A packing cell of 1,040 kg stands on four posts, and this part joins each post to its foot plate and sets its height. Measured from the floor, the plate is 9.5 mm thick with a 20.3 mm hole; the post ends at 100 mm, closed by an 8 mm pad that carries an M24 nut, 21.5 mm high, on its upper side. A 12 mm thick M24 lock nut is tightened against the pad from below. It must be possible to raise the post by 30 mm with its nut still fully engaged. On an uneven floor two feet may carry everything, 5.1 kN each. The hall is wiped down daily, and 80 are needed a year.

The part is a round column with a thread, so I turn it from 304 bar, which stands the daily wiping and can be welded to the plate.

The 20 mm spigot drops into the plate's hole and stops 2 mm short of the underside, so it can't touch the floor. Above it a 27 mm collar rests on the plate with a ring 3.3 mm wide: 5,100 N on 249 mm² is 20 MPa.

The M24 thread runs from 78 to 165 mm above the floor. The lock nut sits at 88 to 100 mm, so 10 mm of thread remain below it. At the top, the post's nut ends at 129.4 mm; raised by 30 mm it ends at 159.4 mm, still below the 2 mm chamfer that starts the nut. The thread's core, about 324 mm², carries 16 MPa, so the nut sets the diameter and the load doesn't.

The model, in OpenSCAD:

```openscad
// Foot stem.

$fn = 96;

T10 = 9.53;
// the thread inside the post lets each foot out by 30
STEM_D = 27;
STEM_SPIGOT = 20;
STEM_SHOULDER = 78;
STEM_TOP = 165;

TOP_D = 24;
SPIGOT_END = 2;
CHAMFER = 2;

rotate_extrude()
    polygon([
        [0, SPIGOT_END],
        [STEM_SPIGOT / 2, SPIGOT_END],
        [STEM_SPIGOT / 2, T10],
        [STEM_D / 2, T10],
        [STEM_D / 2, STEM_SHOULDER],
        [TOP_D / 2, STEM_SHOULDER],
        [TOP_D / 2, STEM_TOP - CHAMFER],
        [TOP_D / 2 - CHAMFER, STEM_TOP],
        [0, STEM_TOP]
    ]);
```
